This is the outer left cover of a robot's upper arm. People work beside it, and sensors look out through it. The datum is the shoulder axis at the arm's mid-plane: x forward, y left, z along the arm, elbow axis at z 440.

- Fixed 8 mm ball studs point left, ball centres at (−15, 65, 128), (−54, 82, 392), (45, 82, 378) and (0, 82, 497).
- It must clear an inner cover that reaches y 101 over z 145 to 483. Its rear edge lies at x −65 up to z 360 and at x −43 from z 378; its front edge lies at x 33 up to z 394 and at x 43 from z 426.
- The elbow's own cover turns past at y 56.
- Stay inside y 150.
- Carry two sensor boards, 56 × 40 mm, with 60 GHz radar looking left, near z 230 and z 420, and a 31 × 8 mm status window near the first.
- It comes off by hand for repair and survives knocks in rental use.
- 150 a year, plus spares.

Radar rules out metal and carbon fibre. PC-ABS is tough, takes paint and can be moulded with its bosses in place, which thermoformed sheet cannot. Spares for a rental fleet help to pay for the mould.

The wall is 3 mm. A 60 GHz wave in this plastic is about 5 / √2.8 = 3.0 mm long, so a wall of one wavelength reflects little.

The shell is a long dome, from z 85 to 543, with its rim at y 62, 6 mm outside the turning elbow cover. It rises to y 135, which leaves room for the boards above the inner cover.

Everything inside points along y, so the mould opens with a straight pull. Four bosses take bonded snap sockets for the ball studs, and two pairs of thin ones take the boards' screws. The bosses taper by 0.8° a side, and most have feet rounded by 1 mm. A flat pad round the window gives it an even seat on the curved skin.

The model, in CadQuery:

```python
"""Left arm shell."""

import math
import cadquery as cq

WALL = 3  # of the shell
ROOT_R = WALL / 3  # round the feet of the bosses, but for the two beside the window

PRONG_SEAT = 73
SHELL_RIM = 62
SHELL_ROWS = [  # z, rear, front, high, n
    (85, -102, 55, 51, 3), (135, -105, 56, 54, 3), (215, -108, 58, 60, 2.9), (285, -109, 65, 66, 2.7),
    (360, -107, 75, 71, 2.7), (435, -105, 89, 73, 2.8), (543, -105, 93, 73, 2.9)]
SHELL_ENDS = dict(start=36, end=98)  # depths of the domes
SHELL_DRAFT = 8
SOCKET_D, SOCKET_GRIP, SOCKET_END = 12, 10, 17  # diameter, and two heights over the stud's seat, which lies 9 below the ball's centre
STUDS = [(-15, 56, 128), (-54, PRONG_SEAT, 392), (45, PRONG_SEAT, 378), (0, PRONG_SEAT, 497)]
WINDOW_BOARD, UPPER_BOARD = (-26, 109, 230), (-8, 119, 420)
BOARD_SCREWS = (-24, 24)
WINDOW, WINDOW_SUNK, WINDOW_FLARE = (31, 8), 1.5, 13
PAD_AT, PAD = cq.Plane((-26, 127, 230), (0, 0, 1), (0, 1, 0)), (46, 20)  # the raised pad round the window


def lean(length):
    """The draft of the bosses over a length."""
    return length * math.tan(math.radians(0.8))


def spun(corners):
    """A solid of revolution about y, through corners (r, y)."""
    return cq.Workplane("XY").polyline(corners).close().revolve(360, (0, 0, 0), (0, 1, 0))


def dish(size, low, high, flare):
    """An oblong of that size at low, which widens upward by an angle."""
    grow = 2 * (high - low) * math.tan(math.radians(flare))
    return (
        cq.Workplane(PAD_AT).workplane(offset=low).slot2D(*size)
        .workplane(offset=high - low).slot2D(size[0] + grow, size[1] + grow)
        .loft(ruled=True)
    )


def section(z, rear, front, high, n, sunk, slope):
    """The half outline at height z, from sunk below the rim to high above it. n: 2 an ellipse, 3 full, 6 nearly square. It leans in from its foot by slope, the draft."""
    x, half = (rear + front) / 2, (front - rear) / 2
    foot, high = SHELL_RIM - sunk, high + sunk
    inward = min(slope * high, 0.6 * half)
    fine = []
    for k in range(401):
        t = k * math.pi / 400
        r = abs(math.sin(t)) ** (2 / n) if 0 < k < 400 else 0
        across = math.copysign(abs(math.cos(t)) ** (2 / n), math.cos(t))
        fine.append(cq.Vector(x + (half - inward * r) * across, foot + high * r, z))
    run = [0]
    for a, b in zip(fine, fine[1:]):
        run.append(run[-1] + (b - a).Length)
    points = [fine[0]]
    for k in range(1, 12):
        s = run[-1] * k / 12
        i = sum(length <= s for length in run) - 1
        points.append(fine[i] + (fine[i + 1] - fine[i]) * ((s - run[i]) / (run[i + 1] - run[i])))
    points.append(fine[-1])
    ways = [cq.Vector(-inward, way * high, 0).normalized() * (run[-1] / 12) for way in (1, -1)]
    return cq.Wire.assembleEdges([
        cq.Edge.makeSpline(points, tangents=ways, parameters=list(range(13)), scale=False),
        cq.Edge.makeLine(cq.Vector(rear, foot, z), cq.Vector(front, foot, z)),
    ])


def rounded(s, depth):
    """Rows that close the end s over depth with a dome."""
    z, rear, front, high, n = s
    x = (rear + front) / 2
    return [
        (z + depth * (1 - math.sqrt(1 - f * f)), x + (rear - x) * f, x + (front - x) * f, high * f, n)
        for f in (0.12, 0.2, 0.3, 0.4, 0.5, 0.6, 0.7, 0.8, 0.87, 0.93, 0.97, 0.99, 1)
    ]


def even(rows):
    """Rows at even steps, on curves that pass through the given ones and never overshoot them: a loft through uneven sections bulges."""
    steps = [math.hypot(b[0] - a[0], max(abs(v - u) for u, v in zip(a[1:4], b[1:4]))) for a, b in zip(rows, rows[1:])]
    rates = [[(v - u) / h for u, v in zip(a, b)] for a, b, h in zip(rows, rows[1:], steps)]
    slopes = [rates[0], *([2 * p * q / (p + q) if p * q > 0 else 0 for p, q in zip(a, b)] for a, b in zip(rates, rates[1:])), rates[-1]]
    out, count = [], min(max(round(sum(steps) / 15), 20), 40)
    for i in range(count):
        s, k = i * sum(steps) / (count - 1), 0
        while k < len(steps) - 1 and s > steps[k]:
            s, k = s - steps[k], k + 1
        t, h = s / steps[k], steps[k]
        out.append(tuple(
            (1 + 2 * t) * (1 - t) ** 2 * a + t * (1 - t) ** 2 * h * p + t * t * (3 - 2 * t) * b + t * t * (t - 1) * h * q
            for a, b, p, q in zip(rows[k], rows[k + 1], slopes[k], slopes[k + 1])
        ))
    return out


def neighbours(rows):
    return [(rows[max(k - 1, 0)], rows[min(k + 1, len(rows) - 1)]) for k in range(len(rows))]


def laid(rows, wall, start, end):
    if wall:
        rows = [
            (r[0], *(r[i] + way * wall * math.hypot(1, (b[i] - a[i]) / (b[0] - a[0])) for i, way in ((1, 1), (2, -1), (3, -1))), r[4])
            for r, (a, b) in zip(rows, neighbours(rows))
        ]
    first, *rest, last = rows
    first = (first[0] + wall, *first[1:])
    last = (last[0] - wall, *last[1:])
    return even(rounded(first, start - wall) + rest + rounded(last, wall - end)[::-1])


def body(wall):
    """A smooth half solid along Z through the rows. With wall: the room inside, which reaches 1 past the rim."""
    rows = laid(SHELL_ROWS, wall, **SHELL_ENDS)
    sections = []
    for r, (a, b) in zip(rows, neighbours(rows)):
        steep = min(math.hypot(1, max(abs(b[1] - a[1]), abs(b[2] - a[2])) / (b[0] - a[0])), 4)
        sections.append(section(*r, 1 if wall else 0, math.tan(math.radians(SHELL_DRAFT)) * steep))
    return cq.Workplane(obj=cq.Solid.makeLoft(sections))


def pad(wall):
    def rim(g, z):
        sketch = cq.Sketch().rect(PAD[0] + 2 * g, PAD[1] + 3.2 * g).vertices().fillet(3 + g / 2)
        return sketch.moved(cq.Location(cq.Vector(0, 0, z)))

    return (
        cq.Workplane(PAD_AT)
        .placeSketch(rim(-wall / 3, -wall), rim(12 - wall / 3, -12 - wall))
        .loft(ruled=True)
    )


def with_bosses(room):
    """The room less the bosses of sockets and boards. Their feet are rounded, but for those of the small ones that lean on the flanks of a window's pad."""
    seat = SOCKET_D / 2 + 0.02
    mouth, top = seat + lean(SOCKET_END - SOCKET_GRIP), SOCKET_GRIP + 60
    socket = spun([
        (mouth + 0.3, SOCKET_GRIP), (mouth + 1.4, SOCKET_GRIP), (mouth + 1.4 + lean(60), top), (seat - 0.5 - lean(53), top),
        (seat - 0.5, SOCKET_END), (seat, SOCKET_END), (mouth, SOCKET_GRIP + 0.3)])
    screw = spun([(-1.2, 0), (-3, 0), (-3 - lean(25), 25), (-1.2 + lean(25), 25)])
    for at in STUDS:
        room = room.cut(socket.translate(at))
    for x, y, z in (WINDOW_BOARD, UPPER_BOARD):
        for hole in BOARD_SCREWS:
            room = room.cut(screw.translate((x, y, z + hole)))

    ends = [(x, y + SOCKET_GRIP, z, mouth + 1.4) for x, y, z in STUDS]
    x, y, z = UPPER_BOARD
    ends += [(x, y, z + hole, 3) for hole in BOARD_SCREWS]

    def at_foot(edge, x, y, z, r):
        points = [edge.positionAt(t) for t in (0, 0.3, 0.6, 1)]
        return all(p.y - y > 1 and abs(math.hypot(p.x - x, p.z - z) - r - lean(p.y - y)) < 0.05 for p in points)

    return room.edges().filter(lambda edge: any(at_foot(edge, *end) for end in ends)).fillet(ROOT_R)


skin = body(0).union(pad(0))
room = with_bosses(body(WALL).union(pad(WALL)))
window_seat = dish([v + 0.3 for v in WINDOW], -WINDOW_SUNK, 3, WINDOW_FLARE).union(
    dish([v - 4.5 for v in WINDOW], -5, -1, WINDOW_FLARE))

result = skin.cut(room).cut(window_seat)
```
